- Guides the closing tendon of a prosthetic finger round its knuckle, and gives it a lever of 7 mm at every angle of the joint.
- Turns on a fixed 3 mm hardened pin.
- Runs in a slot 2.7 mm wide; the slot's root is 7.8 mm from the pin's axis. Its cheeks reach about 10 mm from that axis, but only 6 mm toward the back of the hand, where the slot is open.
- Tendon: nylon-coated steel rope, 0.95 mm over its coat. It arrives from the back of the hand and leaves along the finger on the palm side, 67° further round.
- The joint closes by 90°, which takes that much off the wrap.
- Pull: 222 N when a heavy bag is carried, about 245 N resultant on the pin; half as much again in a rare jolt.
- Open joint, dry rooms, greased. 100 a year.

A wrap of 67° would be used up before the joint has closed 90°, and the lever would be lost. The tendon therefore goes once more round the pulley, which leaves 337° when closed. Two strands then lie side by side, so the groove is 1.95 mm wide for 2 × 0.95 mm. Its root is 13.05 mm across, which puts the rope's centre at 7 mm.

The pulley is 2.6 mm wide, 0.05 mm clear of the slot on each side, which leaves rims of 0.33 mm. They reach 7.65 mm radius, 0.15 mm short of the slot's root and 0.18 mm above the rope. Between the cheeks the rope cannot climb out. Toward the back of the hand, though, the rims stand 1.65 mm out of the slot, and there a slack rope can slip over them and jam. The drive must therefore keep the rope taut, also when the finger is pushed shut by hand.

It is turned from 303 stainless steel. The 3.03 mm bore runs straight on the pin: 245 / (3 × 2.6) = 31 MPa, or 47 in a jolt, at slow speed and with grease.

CAD program (CadQuery, mm):

```python
"""Knuckle pulley."""

import cadquery as cq

RUN_HOLE = 3.03
SLOT = 1.35
KNUCKLE_ROOT = -7.8
PLAY = 0.05
KNUCKLE_R = 7
TENDON_D = 0.95
PULLEY_W, PULLEY_GROOVE, RIM_GAP = 2 * (SLOT - PLAY), 2 * TENDON_D + PLAY, 0.15
KNUCKLE_RIM = -KNUCKLE_ROOT - RIM_GAP
radius = KNUCKLE_R
rim = KNUCKLE_RIM

groove = (
    cq.Workplane("XZ")
    .center(radius - TENDON_D / 2 + 1, 0)
    .rect(2, PULLEY_GROOVE)
    .revolve(
        360,
        (-(radius - TENDON_D / 2 + 1), 0, 0),
        (-(radius - TENDON_D / 2 + 1), 1, 0),
    )
)

wheel = (
    cq.Workplane("XY")
    .cylinder(PULLEY_W, rim)
    .cut(groove)
    .faces(">Z")
    .workplane(origin=(0, 0, 0))
    .hole(RUN_HOLE)
)

result = wheel
```
